The roof of a camera drone ties four posts together and carries an action camera. Datum: centre of the four rotors; x aft, y sideways.

- Posts, M3 screws: (-81.7, ±15) and (93.5, ±17.6).
- Camera mount, screwed in from above: M2 at (-55.6, ±13), M3 at (-35.2, ±14). Load 4 N.
- A printed cap is held by M2 screws at (55.6, ±13.5) and (86, ±13.5), and comes off often.
- A transmitter stands through the roof from x = 41.5 to 85.5, 19 mm wide.
- Battery leads and their plug, 15.5 x 8 mm, pass between x = 9 and 35.
- Keep clear of the duct bores, 83 mm across, at (±45, ±59.4).
- Hands, straps and leads touch the edges.
- Lightest plate that does this; 500 a year.

The 4 N camera sits between posts 175 mm apart. Beside the camera mount two rails 4.4 mm wide remain, and the moment there is about 110 N mm. In 1.52 mm sheet that gives some 32 MPa. 7075-T6 has ample reserve for jolts, so I open the plate with windows wherever nothing is fixed.

It is laser-cut, since the outline is all curves and the volume pays for no die. The edges are waisted beside each rotor and stay about 1 mm outside the bores. The transmitter's window is 45.4 x 20.6 mm, which leaves 0.7 mm or more all round.

The camera's holes are tapped in the plate. M3 gets only three threads there, enough for 4 N but easy to strip. The cap's screws are undone often, so they get press nuts in 3.2 mm holes. Outline and windows are chamfered 0.25 mm on both faces for hands and leads. Two slots of 19 x 2.4 mm flank the transmitter.

CAD program (build123d, mm):

```python
"""Top plate."""

from build123d import *

TOP_T = 1.52
NOSE_POST, TAIL_POST = (-81.7, 15), (93.5, 17.6)
CAP_FRONT_SCREW, CAP_REAR_SCREW = (55.6, 13.5), (86, 13.5)
MOUNT_HOLE_M2, MOUNT_HOLE_M3 = (-55.6, 13), (-35.2, 14)  # for the action camera's mount
PRESS_NUT_D = 3.2
M3_CLEAR = 3.2
M2 = (2, 0.4, 1.6)
M3 = (3, 0.5, 2.5)
TOP_EDGE = [(-69.3, 0, 0), (-69.3, 4.2, 8), (-76.5, 10, 12), (-86.7, 10, 4.8), (-86.7, 20, 4.8), (-64, 20, 12), (-45, 14.4, 42),
            (-27, 20.6, 11), (-17, 17, 8), (17, 17, 8), (27, 20.6, 11), (45, 14.4, 42), (64, 20, 12), (86, 20, 20), (95.6, 23, 4),
            (99.4, 10.5, 1.5), (91, 9.5, 4), (91, 0, 0)]
TOP_WINDOWS = [
    [(-63.7, 0, 0), (-63.7, 6, 12), (-71, 13, 2), (-67, 17, 4), (-62.6, 15.4, 3), (-61.4, 9, 3), (-54, 8.2, 3.5), (-51.2, 0, 0)],
    [(-47.8, 0, 0), (-49, 6.8, 0.9), (-46.2, 6.8, 0), (-46.2, 12.4, 5.3), (-35.4, 12.4, 5.3), (-35.4, 6.8, 0), (-32.2, 6.8, 0.9), (-32.2, 0, 0)],
    [(-27.6, 0, 0), (-27.6, 6.8, 0.9), (-23.6, 6.8, 0), (-23.6, 18.4, 2.6), (-9, 0, 0)],
    [(9, 0, 0), (23.6, 18.4, 2.6), (23.6, 6.8, 0), (34.6, 6.8, 0.9), (34.6, 0, 0)],
    [(40.8, 0, 0), (40.8, 10.3, 0.9), (86.2, 10.3, 0.9), (86.2, 0, 0)]]
TOP_ROUND_D, STRAP_SLOT_AT, STRAP_SLOT = 13.6, (71, 14), (19, 2.4)
TOP_CHAMFER = 0.25  # on both faces, where hands, straps and the battery leads meet the edges


def both(x, y):
    """A place and its twin on the other side."""
    return [(x, y), (x, -y)]


def symmetric(half, end_radius=1):
    """A face from its right half; an end on the centre line is rounded where it makes a corner."""
    def end(p, neighbour):
        return [] if p[0] == neighbour[0] else [(p[0], 0, end_radius)]
    right = half[1:-1]
    corners = end(half[0], right[0]) + right + end(half[-1], right[-1]) + [(x, -y, r) for x, y, r in reversed(right)]
    with BuildSketch() as face:
        Polygon(*[c[:2] for c in reversed(corners)], align=None)
        for x, y, r in corners:
            if r:
                fillet(face.vertices().sort_by_distance((x, y, 0))[0], r)
    return face.sketch


CAP_PLACES = both(*CAP_FRONT_SCREW) + both(*CAP_REAR_SCREW)

with BuildPart() as plate:
    with BuildSketch():
        add(symmetric(TOP_EDGE))
        for window in TOP_WINDOWS:
            add(symmetric(window), mode=Mode.SUBTRACT)
        Circle(TOP_ROUND_D / 2, mode=Mode.SUBTRACT)
        with Locations(*both(*STRAP_SLOT_AT)):
            SlotOverall(*STRAP_SLOT, mode=Mode.SUBTRACT)
    extrude(amount=TOP_T)
    chamfer(plate.edges().filter_by(Plane.XY), TOP_CHAMFER)
    with Locations(*both(*NOSE_POST), *both(*TAIL_POST)):
        Hole(M3_CLEAR / 2)
    with Locations(*both(*MOUNT_HOLE_M3)):
        Hole(M3[0] / 2)
    with Locations(*both(*MOUNT_HOLE_M2)):
        Hole(M2[0] / 2)
    with Locations(*CAP_PLACES):
        Hole(PRESS_NUT_D / 2)

result = plate.part
```
